A drone's folding arm is locked open by a part that the user turns by hand, without tools, and that must not work loose in flight. Measured along the arm from the fold's pivot, the fixed root ends in a taper, 34 mm across at 20 and narrowing by 8° a side up to 28.5, while the swinging arm has an outside M30 x 3.5 thread from 31 to 50, a 25.4 mm neck to 54.5 and a 24 mm tube from 56, over which the part is fitted. Thrust bends the joint with up to 14 N m at the pivot, in rain and dust, and 80,000 are needed a year.

The part must bridge the taper and the thread, and come off the taper in a few turns. I make it a sleeve from 21 to 56 mm, with a matching 8° mouth. It overlaps the taper by 7.5 mm; three turns draw it back 10.5 mm, so it clears by 3 mm.

Glass-filled nylon is strong enough. If the sleeve took the whole 14 N m, the taper would push with 14 N m / 24.75 mm = 570 N. Where the 36 mm outside and 30 mm bore begin, that gives about 2 MPa.

The body is moulded with twelve grip ribs. Thread and ring groove are then cut on a lathe, because the groove lies behind a lip. An O-ring, 25 x 3 mm, sits in the 30.4 mm groove and is squeezed by a sixth on the arm's neck. It brakes the locked sleeve, and runs free over the thinner tube.

The model, in FreeCAD:

```python
"""Lock sleeve."""

from math import radians, tan
import FreeCAD as App
import Part
from FreeCAD import Vector

Z = Vector(0, 0, 1)
RIB_DRAFT = 0.55
ROOT_D = 38
ROOT_END = 20
CONE_D = 34
CONE_ANGLE = 8
LOCK_D = 30
SLEEVE_FROM, SLEEVE_RING, SLEEVE_THREAD, SLEEVE_TO, SLEEVE_D = 21, 32, 47, 56, 36
SLEEVE_LIP = 1.4
LIP_BORE = 26.2
RING_GROOVE = 30.4


def turned(profile):
    """Revolves (radius, place along the axis) about Z."""
    points = [Vector(r, 0, z) for r, z in profile]
    face = Part.Face(Part.makePolygon(points + points[:1]))
    return face.revolve(Vector(0, 0, 0), Z, 360)


mouth, throat = [CONE_D / 2 - (x - ROOT_END) * tan(radians(CONE_ANGLE)) for x in (SLEEVE_FROM, SLEEVE_RING)]
sleeve = turned([
    (mouth, SLEEVE_FROM),
    (ROOT_D / 2, SLEEVE_FROM),
    (ROOT_D / 2 - 0.3, SLEEVE_RING),
    (SLEEVE_D / 2, SLEEVE_RING + 2),
    (SLEEVE_D / 2 - 0.4, SLEEVE_TO - 5),
    (LOCK_D / 2 + 1.4, SLEEVE_TO),
    (LIP_BORE / 2, SLEEVE_TO),
    (LIP_BORE / 2, SLEEVE_TO - SLEEVE_LIP),
    (RING_GROOVE / 2, SLEEVE_TO - SLEEVE_LIP),
    (RING_GROOVE / 2, SLEEVE_THREAD),
    (LOCK_D / 2, SLEEVE_THREAD),
    (LOCK_D / 2, SLEEVE_RING),
    (throat, SLEEVE_RING),
])

# grip ribs
ribs = []
for a in range(15, 360, 30):
    foot = App.Rotation(Z, a).multVec(Vector(SLEEVE_D / 2 - 0.8, 0, SLEEVE_RING))
    ribs.append(Part.makeCone(2.9 / 2, 2.9 / 2 - 17 * tan(radians(RIB_DRAFT)), 17, foot, Z))

result = sleeve.fuse(ribs).removeSplitter()
Part.show(result)
```
